- First driver in a miniature servo's gear train; it has to reduce 5.25 to 1.
- Datum: the motor's front face, z along the shaft, mm.
- Shaft: 1.0 across, ends at z 2.5, with a straight knurl 1.15 over its crests. The motor's boss reaches z 0.7.
- Driven wheel: acetal, 42 teeth, module 0.3, 20°, profile shift −0.4. Centre distance 7.53, face from z 1.25 to 2.05.
- The motor is fitted with this part already on it, through a 4.04 hole. A roof closes the space at z 3.3.
- Up to 1.8 mN m at stall, and 15,000 rpm free; greased.
- 100,000 a year.

With 42 teeth on the wheel, 5.25 to 1 means 8 teeth here. So few would be badly undercut, so I shift the profile by +0.4, matching the wheel's −0.4. Over the tips it is then 3.24 mm, which passes the 4.04 hole with 0.4 to spare all round.

The load is small: 1.8 N mm at 1.2 mm radius is 1.5 N. What matters is speed and grip. Free-cutting brass runs well on acetal and holds a press fit on the knurl. Between the 1.0 bore and the tooth roots there is 0.44 mm of metal, too little for a set screw or a key.

It is 1.6 long. Seated at z 0.9, it clears the motor's boss, ends level with the shaft and overlaps the wheel on both sides. The bore has a 1.2 countersink at the lower end to start it on the shaft. Rod is turned and drilled, and the teeth are hobbed.

The part in FreeCAD (millimetres):

```python
"""Motor pinion. Its lower end is at z 0 here, which is z 0.9 from the motor's front face."""

import math
import FreeCAD as App
import Part
from FreeCAD import Vector

STAGES = [(0.3, 8, 42), (0.3, 11, 41), (0.4, 8, 31), (0.6, 8, 23)]
FORMS = [(20, 0.4), (20, 0.3), (25, 0.2), (25, 0.2)]  # pressure angle and the pinion's shift: stout teeth in the slow stages
PINION_H = 1.6
PINION_MOUTH_D = 1.2
MOTOR_SHAFT_D = 1


def polar(r, degrees):
    return Vector(r * math.cos(math.radians(degrees)), r * math.sin(math.radians(degrees)), 0)


def tip_radius(module, teeth, shift):
    return module * (teeth / 2 + 1 + shift)


def involute(module, teeth, pressure_angle, shift, backlash, first):
    """A spur gear's outline, with the middle of a tooth at the angle first."""
    alpha = math.radians(pressure_angle)
    base = module * teeth / 2 * math.cos(alpha)
    tip = tip_radius(module, teeth, shift)
    root = tip - 2.25 * module
    foot = root + 0.25 * module  # where the round root begins
    start = max(base, foot)

    def half(r):
        roll = math.acos(min(base / r, 1))
        thick = (math.pi / 2 + 2 * shift * math.tan(alpha) - backlash) / teeth
        return math.degrees(thick + math.tan(alpha) - alpha - math.tan(roll) + roll)

    radii = (start, (start + tip) / 2, tip)
    edges = []
    for k in range(teeth):
        a = first + 360 * k / teeth
        for side in (-1, 1):
            edges.append(Part.Arc(*[polar(r, a + side * half(r)) for r in radii]).toShape())
            if start > foot:
                edges.append(Part.LineSegment(polar(foot, a + side * half(start)), polar(start, a + side * half(start))).toShape())
        edges.append(Part.LineSegment(polar(tip, a - half(tip)), polar(tip, a + half(tip))).toShape())
        edges.append(Part.Arc(polar(foot, a + half(start)), polar(root, a + 180 / teeth), polar(foot, a + 360 / teeth - half(start))).toShape())
    return Part.Face(Part.Wire(Part.sortEdges(edges)[0]))


module, teeth, _ = STAGES[0]
gear = involute(module, teeth, *FORMS[0], 0, 0).extrude(Vector(0, 0, PINION_H))
bore = Part.makeCylinder(MOTOR_SHAFT_D / 2, PINION_H)
mouth = Part.makeCone(PINION_MOUTH_D / 2, 0, PINION_MOUTH_D / 2 / math.tan(math.radians(120 / 2)))

result = gear.cut(bore).cut(mouth)
Part.show(result)
```
